- Insulates the windings of a 400 V motor from its steel core, one in each slot; 60,000 a year.
- The slot, measured from the motor's axis: an opening 2.2 mm wide up to 17.3 mm, then 5.0 mm wide at 18.2, widening evenly to 10.2 at a flat back at 28. Back and foot corners are R0.9.
- The core is 47.5 mm long. An insulating end piece 3 mm thick, with the same slot outline, lies on each end.
- Wire must be at least 3 mm from the core along any surface at the ends.
- The end pieces float by 0.125 mm and have to be lined up with the slots before winding.
- The winding goes in through the opening, which must stay clear for it. A wedge 4 mm wide and 0.5 thick, as long as the core and both end pieces, then shuts the opening from inside the liner; its front face is 18.5 from the axis. All is potted afterwards.
- A thermal switch opens at 150 °C.

The section is the same from end to end, so it is extruded and cut to length. PPSU is good for 180 °C, 30 above the switch.

The length is 53.5 mm: the core plus both end pieces. The liner therefore stands 3 mm proud of the steel at each end, which gives the creepage, and runs through all three pieces, which lines them up.

The wall is 0.5 mm and follows the slot's outline. It takes about 15 of the slot's 77 mm², a fifth of the room for copper. Two lips turn in at the front and cover the tooth tips, where wire would otherwise lie on steel. They stop at the edges of the 2.2 mm opening and leave it free for winding. The wedge then lies behind them, reaching 0.9 mm past the opening on each side, and keeps the wire off the bare steel edges there. The open side also lets the channel be pinched as it is pushed in endwise.

The model, in FreeCAD:

```python
"""Slot liner."""

import FreeCAD as App
import Part
from FreeCAD import Vector
from math import cos, radians, sin

SHEETS = 95
SHEET_T = 0.5
STACK_L = SHEETS * SHEET_T
TEETH = 12
HALF_PITCH = 180 / TEETH
TOOTH_W, SLOT_OPEN, SLOT_NECK, SLOT_FOOT, SLOT_BACK, SLOT_R = 4.6, 2.2, 17.3, 18.2, 28, 0.9
INSULATOR_T = 3
LINER_T = 0.5
LINER_L = STACK_L + 2 * INSULATOR_T  # 3 of creepage from wire to stack: the liner stands proud at both ends and wraps the tooth tips


def beside_tooth(along, across):
    """A point by the tooth below the slot on +x: so far along the tooth's middle, so far toward the slot."""
    c, s = cos(radians(HALF_PITCH)), sin(radians(HALF_PITCH))
    return along * c + across * s, across * c - along * s


SLOT_CORNER = (SLOT_BACK - TOOTH_W / 2 * sin(radians(HALF_PITCH))) / cos(radians(HALF_PITCH))  # along the tooth
SLOT_SIDE = [(SLOT_NECK, -SLOT_OPEN / 2), beside_tooth(SLOT_FOOT, TOOTH_W / 2), beside_tooth(SLOT_CORNER, TOOTH_W / 2)]  # tip, foot, back corner


def slot_body(inset=0):
    """The slot on +x inside a lining of that thickness, as long as the liner, without its opening to the bore."""
    (tip_x, tip_y), (foot_x, foot_y), _ = SLOT_SIDE
    apex = (tip_x - tip_y * (foot_x - tip_x) / (foot_y - tip_y), 0)
    outline = [apex, *SLOT_SIDE[1:], *[(x, -y) for x, y in SLOT_SIDE[:0:-1]], apex]
    face = Part.Face(Part.makePolygon([Vector(x, y, -INSULATOR_T) for x, y in outline]))
    if inset:
        face = face.makeOffset2D(-inset, join=2)
    body = face.extrude(Vector(0, 0, LINER_L))
    upright = [e for e in body.Edges if e.BoundBox.ZLength > LINER_L / 2]
    upright.sort(key=lambda e: e.CenterOfMass.x)
    return body.makeFillet(SLOT_R - inset, upright[1:])  # all but the apex


opening = Part.makeBox(3.6, SLOT_OPEN, LINER_L, Vector(SLOT_NECK - 3.6 / 2, -SLOT_OPEN / 2, -INSULATOR_T))
liner = slot_body().cut(slot_body(LINER_T)).cut(opening)

result = liner
Part.show(result)
```
